- Locks a telescope's cross lines once the user has turned them upright. Worked by finger and thumb, without a tool.
- Datum: the end face of the drawtube, a flat ring from 24 to 31.4 mm across.
- The cross lines sit in an adapter that screws into the drawtube by an M24 × 1 thread. The same thread runs on to 5.9 mm outside the datum, then a relief to 7.5 mm, where a 28 mm step begins; the step ends at 13.5 mm. Above it the adapter is 26.5 mm across.
- Setting the lines backs the adapter out by less than a turn.
- The telescope's main tube, 36.5 mm across at its end, stops 0.5 mm behind the datum when focused right in.
- Bare hands, dry room. 600 a year.

This is a jam nut: run down on the adapter's thread against the drawtube's end, it takes up the thread's play and holds the angle.

The M24 × 1 thread is 5.5 mm long. That leaves 2 mm below the adapter's step, two full turns for easing it. Above the thread the bore opens to 28.3 mm and the ring runs on to 10.5 mm, so it covers the start of the step and gives the fingers more length.

The grip is 37.5 mm across, slightly wider than the main tube's end, and cut with 73 serrations about 1.1 mm deep. The outer end is bevelled down toward the adapter.

It is turned from C360 brass, serrated and chromed against finger marks. The thread is masked, because plating would close so fine a fit.

The model, in CadQuery:

```python
"""Graticule ring. It locks the adapter against the drawtube."""

from math import acos, cos, degrees, pi, radians, sin, tan
import cadquery as cq

MOUNT_D = 24
RING_GRIP = (0.5, 73)
SERRATION_ANGLE = 25
GRIP_D = 37.5
GRIP_L = 7
GRIP_CONE = 10.5
STEP_D = 28
GRIP_THREAD = 5.5


def half_section(*points):
    """Half section through (diameter, z) points, to revolve about Z."""
    return cq.Workplane("XZ").polyline([(d / 2, z) for d, z in points]).close()


def flank_angle(r, module, teeth, pressure, backlash=0):
    """Half the angle that an involute tooth takes up at radius r."""
    involute, base = lambda a: tan(a) - a, module * teeth / 2 * cos(radians(pressure))
    return degrees((pi / 2 - backlash / module) / teeth + involute(radians(pressure)) - involute(acos(min(base / r, 1))))


def serration(module, teeth, z0, z1):
    """The gaps of a deep-cut grip."""
    radii = [module * (teeth / 2 + k) for k in (-1.25, 1.2)]
    angles = [radians(180 / teeth - flank_angle(r, module, teeth, SERRATION_ANGLE)) for r in radii]
    side = [(r * cos(a), r * sin(a)) for r, a in zip(radii, angles)]
    gap = (
        cq.Workplane("XY", origin=(0, 0, z0))
        .polyline([(x, -y) for x, y in side] + side[::-1])
        .close()
        .extrude(z1 - z0)
        .val()
    )
    return cq.Workplane("XY").polarArray(0, 180 / teeth, 360, teeth).eachpoint(lambda loc: gap.moved(loc))


mouth = STEP_D + 0.3
ring = (
    half_section(
        (MOUNT_D, 0),
        (GRIP_D - 1, 0),
        (GRIP_D, 0.5),
        (GRIP_D, GRIP_L),
        (GRIP_D - 2, GRIP_L + 1),
        (mouth + 1, GRIP_CONE),
        (mouth, GRIP_CONE),
        (mouth, GRIP_THREAD),
        (MOUNT_D, GRIP_THREAD),
    )
    .revolve(360, (0, 0, 0), (0, 1, 0))
    .cut(serration(*RING_GRIP, 0, GRIP_CONE))
)

result = ring
```
